We need a lid for a small laboratory positioning stage with 150 V parts inside. It keeps out fingers and coarse dust, and must lie flush with the body.

Positions are from the stage's centre, in mm. The body has a recess 98.4 square with R5.2 corners, 1.5 deep, and M2 threads at the corners of an 88 square. A table 47 square rises through the middle and can shift 0.15 each way in an overload; it must never touch the lid. Three M3 cap screws with Ø7 washers go in from above, into closed bosses, at (-38, -16), (19, 38) and (18, -42), with the lid in place. A moving deck passes 0.5 below the recess floor.

No gap that leads inside may exceed 2 mm. The lid carries no load beyond handling. Indoor use, 200 a year.

A flat sheet does this job. I take 1.5 mm aluminium 5052-H32, laser cut, which fills the recess to the body's edge. At 98 mm square with R5 corners it has 0.2 mm of play on each side.

The window is 48.6 mm square. With the sheet centred by its countersunk screws, that leaves 0.8 mm round the table at rest and 0.65 to 0.95 mm in an overload, so the table stays free and the gap stays well under 2 mm.

Three 7.4 mm holes let the base screws and their 7 mm washers through, so the stage can be bolted down without opening it.

The four M2 holes are countersunk to 4.5 mm for flush heads. A countersink takes 1.05 mm of the sheet and leaves 0.45 mm, enough for a lid that carries nothing. Nothing stands below the sheet except the screws in their threads, so the deck keeps its 0.5 mm.

CAD program (FreeCAD, mm):

```python
"""Top cover."""

import FreeCAD as App
import Part
from FreeCAD import Vector

SHEET = 1.5
COVER = 98
COVER_R = 5
COVER_WINDOW = 48.6
COVER_PITCH = 88
BOLTS, BOLT_RECESS = [(-38, -16), (19, 38), (18, -42)], 7.4
M2_CLEAR = 2.4
M2_HEAD = 4.5


def square(pitch):
    return [(a * pitch / 2, b * pitch / 2) for a, b in ((-1, -1), (1, -1), (1, 1), (-1, 1))]


def plate(size, thickness):
    return Part.makeBox(size, size, thickness, Vector(-size / 2, -size / 2, 0))


def sunk_hole(x, y, z, depth, under=0):
    """Clearance hole and countersink for ISO 10642 M2, its head flush or so far under the face."""
    radius, head = M2_CLEAR / 2, M2_HEAD / 2 + under
    sink = head - radius  # 90 degree countersink
    hole = Part.makeCylinder(radius, depth - sink, Vector(x, y, z - depth))
    return hole.fuse(Part.makeCone(radius, head, sink, Vector(x, y, z - sink)))


cover = plate(COVER, SHEET)
corners = [e for e in cover.Edges if e.BoundBox.ZLength > SHEET / 2]
cover = cover.makeFillet(COVER_R, corners)

cuts = [plate(COVER_WINDOW, SHEET)]
cuts += [Part.makeCylinder(BOLT_RECESS / 2, SHEET, Vector(x, y, 0)) for x, y in BOLTS]
cuts += [sunk_hole(x, y, SHEET, SHEET) for x, y in square(COVER_PITCH)]
cover = cover.cut(cuts).removeSplitter()

result = cover
Part.show(result)
```
